Grippers bolt to this last piece of a robot, which must offer a standard ISO 9409-1-80-6-M8 face: six M8 threads on an 80 mm circle, a 50 H7 pilot and an 8 mm pin hole on the same circle. Behind the tool face, the output of the wrist's reducer ends at 14 mm as a boss 70 mm across, with six M5 threads on a 62 circle, turned 15 degrees anticlockwise from the M8 ones as seen from the front, and a 4 mm pin hole at radius 30, in line with an M8 thread; the reducer's fixed case and its screw heads, within a 100 mm circle, come to 20 mm behind the tool face. The load is 30 kg with its centre up to 100 mm in front, with 96 N m of torque at peak; tools are changed often, and the yearly need is 300.

Tools come and go, so threads and pilot must last. I turn the flange from C45 and blacken it, since paint would spoil the mating faces.

It is 100 mm across and 16 thick, with a 20 mm hole through the middle. A recess 2 deep in its back fits over the reducer's 70 mm boss and centres it, and 4 mm remain between its back and the fixed case.

Six M5 screws from the front hold it. Their heads are sunk 6 mm, below the tool face, and grip 8 mm of steel. At 96 N m each must hold 96 / 0.031 / 6 = 516 N by friction, which a preload of about 9 kN covers. A 4 mm pin sets the angle.

The 50 mm pilot is 6 deep, and 1 mm of metal remains between it and the screws' counterbores.

The M8 threads run right through, for the full 16 mm of grip. A tool screw that enters by more than 20 mm would reach the reducer's case.

The part in build123d (millimetres):

```python
"""Tool flange. z points out of the tool face, which lies at z = 44; z = 0 is the seat of the reducer's case."""

import math
from typing import NamedTuple
from build123d import *

FLANGE_DISTANCE = 148
STOCK = 3  # a hole with a passage is cut from so far above its mouth; there is none here
CUT = Mode.SUBTRACT
PZ = Vector(0, 0, 1)
METRIC = {3: (0.5, 5.5, 2.5, 3.4, 6.5), 4: (0.7, 7, 3, 4.5, 8), 5: (0.8, 8.5, 4, 5.5, 10), 6: (1, 10, 5, 6.6, 11),
          8: (1.25, 13, 6, 9, 15), 10: (1.5, 16, 8, 11, 18), 12: (1.75, 18, 10, 13.5, 20), 16: (2, 24, 14, 17.5, 26)}
DRILL_POINT = 118


class Holes(NamedTuple):
    """Like holes from their mouths along way. kind: tap, clear (for that screw), ream or drill."""
    name: str
    spots: list
    way: Vector
    kind: str
    size: float
    depth: float
    through: bool = False
    sink: float = 0  # depth of a counterbore
    fine: float = 0  # pitch of a fine thread
    passage: float = 0  # depth to which the tap drill goes on

    @property
    def counterbore(self):
        """For a screw's head, or for a dowel's collar."""
        return self.size + DOWEL_SINK[0] if self.kind == "ream" else METRIC[self.size][4]

    @property
    def pitch(self):
        return self.fine or METRIC[self.size][0]

    @property
    def drill(self):
        if self.kind == "tap":
            return round((self.size - self.pitch + 0.01) * 20) / 20 if self.size < 13 else self.size - self.pitch
        return METRIC[self.size][3] if self.kind == "clear" else self.size - 0.2 * (self.kind == "ream")

    @property
    def drilled(self):
        """Depth of the drill's full diameter."""
        if self.through or self.kind in ("clear", "drill"):
            return self.depth
        return self.passage or self.depth + (3 * self.pitch if self.kind == "tap" else 2)


class Reducer(NamedTuple):
    """A reducer about z: the flange seats at 0, and the output is toward +z."""
    flange: float
    flange_z: tuple
    body: float
    body_z: tuple
    output: float
    output_z: float
    bore: float
    case_ring: tuple  # pitch circle, count, thread, first angle
    output_ring: tuple
    dowel: tuple  # radius, diameter
    nose: float = 0  # diameter on the output side of the flange, if it is less than the body's


R6 = Reducer(104, (0, 20), 76, (-22, 24), 70, 30, 19, (93, 12, 4, 15), (62, 6, 5, 15), (30, 4))
DOWEL_SINK = (2.5, 1.5)
TILT_TOP = 92
TILT_PLATE = 12
TOOL_D, TOOL_THICK, TOOL_PCD, TOOL_PILOT, TOOL_PILOT_DEEP, TOOL_BORE = 100, 16, 80, 50, 6, 20  # face to ISO 9409-1-80-6-M8


def sin(angle):
    return math.sin(math.radians(angle))


def cos(angle):
    return math.cos(math.radians(angle))


def tan(angle):
    return math.tan(math.radians(angle))


def polar(r, angle, x=0, y=0):
    return x + r * cos(angle), y + r * sin(angle)


def point(plane, x=0, y=0, z=0):
    return plane.from_local_coords((x, y, z))


def circle_of(plane, pcd, count, first=0, z=0):
    return [point(plane, *polar(pcd / 2, first + 360 * k / count), z) for k in range(count)]


def outline(corners, plane=Plane.XY):
    """A face through corners (x, y), or (x, y, radius)."""
    face = Face(Wire.make_polygon([c[:2] for c in corners]))
    for x, y, radius in (c for c in corners if len(c) > 2):
        face = face.fillet_2d(radius, [face.vertices().sort_by_distance((x, y, 0))[0]])
    return plane * face


def spin(profile, plane=Plane.XY, mode=Mode.ADD):
    """Revolves (radius, height) about the plane's normal."""
    revolve(outline(profile, Plane(plane.origin, plane.x_dir, -plane.y_dir)), Axis(plane.origin, plane.z_dir), mode=mode)


def rod(d, z0, z1, plane=Plane.XY, mode=Mode.ADD, bore=0, lead=0):
    """A round from z0 to z1, with its bore and a chamfer at both ends."""
    (z0, z1), r = sorted((z0, z1)), d / 2
    rim = [(r - lead, z0), (r, z0 + lead), (r, z1 - lead), (r - lead, z1)] if lead else [(r, z0), (r, z1)]
    spin([(bore / 2, z0), *rim, (bore / 2, z1)], plane, mode)


def drill(*patterns):
    for h in patterns:
        r, core, top = h.size / 2 if h.kind in ("tap", "ream") else h.drill / 2, h.drill / 2, -STOCK * bool(h.passage)
        profile = [(0, top), (r, top)]
        if h.sink:
            profile = [(0, 0), (h.counterbore / 2, 0), (h.counterbore / 2, h.sink), (r, h.sink)]
        profile += [(r, h.depth)] + ([(core, h.depth), (core, h.drilled)] if h.drilled > h.depth else [])
        profile += [(0, h.drilled + (0 if h.through else core / tan(DRILL_POINT / 2)))]
        cutter = Solid.revolve(outline(profile, Plane.XZ), 360, Axis.Z)
        add([Plane(p, z_dir=h.way) * cutter for p in h.spots], mode=CUT)


def output_holes(name, plane, r, grip, sink=0):
    pcd, count, m, first = r.output_ring
    return Holes(name, circle_of(plane, pcd, count, first, r.output_z + grip + sink), -plane.z_dir, "clear", m, grip + sink, True, sink)


def dowel_hole(name, at, way, d):
    return Holes(name, [Vector(at)], way, "ream", d, d + 1)


def output_dowel(name, plane, r, way=1):
    return dowel_hole(name, point(plane, r.dowel[0], 0, r.output_z), plane.z_dir * way, r.dowel[1])


def collared(holes):
    """The hole that a dowel is pressed into, up to its collar."""
    return holes._replace(depth=holes.depth + DOWEL_SINK[1], sink=DOWEL_SINK[1])


def lead_in(d, z, way, size=0.5):
    """The chamfer at the mouth of a bore at z, which runs on toward way."""
    spin([(0, z), (d / 2 + size, z), (d / 2, z + way * size), (0, z + way * size)], mode=CUT)


TOOL_BACK = R6.output_z - 2
TOOL_FACE = FLANGE_DISTANCE - TILT_TOP - TILT_PLATE
TOOL_SCREWS = output_holes("J6 output screws", Plane.XY, R6, TOOL_FACE - R6.output_z - 6, 6)
TOOL_DOWEL = collared(output_dowel("J6 dowel", Plane.XY, R6))
TOOL_TAPS = Holes("tool screws", circle_of(Plane.XY, TOOL_PCD, 6, 0, TOOL_FACE), -PZ, "tap", 8, TOOL_THICK, True)
TOOL_PIN = Holes("tool dowel", [Vector(*polar(TOOL_PCD / 2, 90), TOOL_FACE)], -PZ, "ream", 8, 8)
TOOL_HOLES = [TOOL_SCREWS, TOOL_DOWEL, TOOL_TAPS, TOOL_PIN]

with BuildPart() as flange:
    rod(TOOL_D, TOOL_BACK, TOOL_FACE, lead=1, bore=TOOL_BORE)
    rod(TOOL_PILOT, TOOL_FACE - TOOL_PILOT_DEEP, TOOL_FACE, mode=CUT)
    lead_in(TOOL_PILOT, TOOL_FACE, -1, 0.4)
    rod(R6.output, TOOL_BACK, R6.output_z, mode=CUT)
    lead_in(R6.output, TOOL_BACK, 1, 0.4)
    drill(*TOOL_HOLES)

result = flange.part
```
